A drone's hot belly plate must hang 4.2 mm below the plastic bosses of its propeller guard, at four points, each round an M2 screw. Taking the plate's top as datum, the boss above ends at 4.2 mm in a ring about 4.9 mm across with a 2.6 mm hole, and the plate's arm below ends 4 mm beyond the screw's centre. The plate may reach 86 °C on the bench, and in the worst landing one spacer carries the whole 63 N. The shop prints rigid plastics only and needs 4,000 a year.

Heat chooses the material. ASA softens near 100 °C, above the plate's 86 °C, and the shop can print it. A plain ring this small doesn't justify a mould.

The ring is 8 mm across, as far as the plate's arm reaches, and 4.2 mm high. Its 2.4 mm hole lets the M2 screw through even if the print closes up a little. The boss bears on about 10 mm² of it, so 63 N gives about 6 MPa.

It is printed solid, standing on its wide face, so the screw and the landings press the layers together. Both upper edges have a 0.4 mm chamfer, which leaves a face from 3.2 to 7.2 mm across, wider than the boss.

The model, in build123d:

```python
"""Belly spacer."""

from build123d import *

PRINTED_CLEAR = 2.4  # M2 hole in a printed piece
SPACER_H = 4.2
SPACER_D = 8
UP = (Align.CENTER, Align.CENTER, Align.MIN)
outside = SPACER_D
bore = PRINTED_CLEAR
height = SPACER_H
edge = 0.4

with BuildPart() as ring:
    Cylinder(outside / 2, height, align=UP)
    Cylinder(bore / 2, height, align=UP, mode=Mode.SUBTRACT)
    if edge:
        chamfer(ring.edges().filter_by(GeomType.CIRCLE).group_by(Axis.Z)[-1], edge)

result = ring.part
```
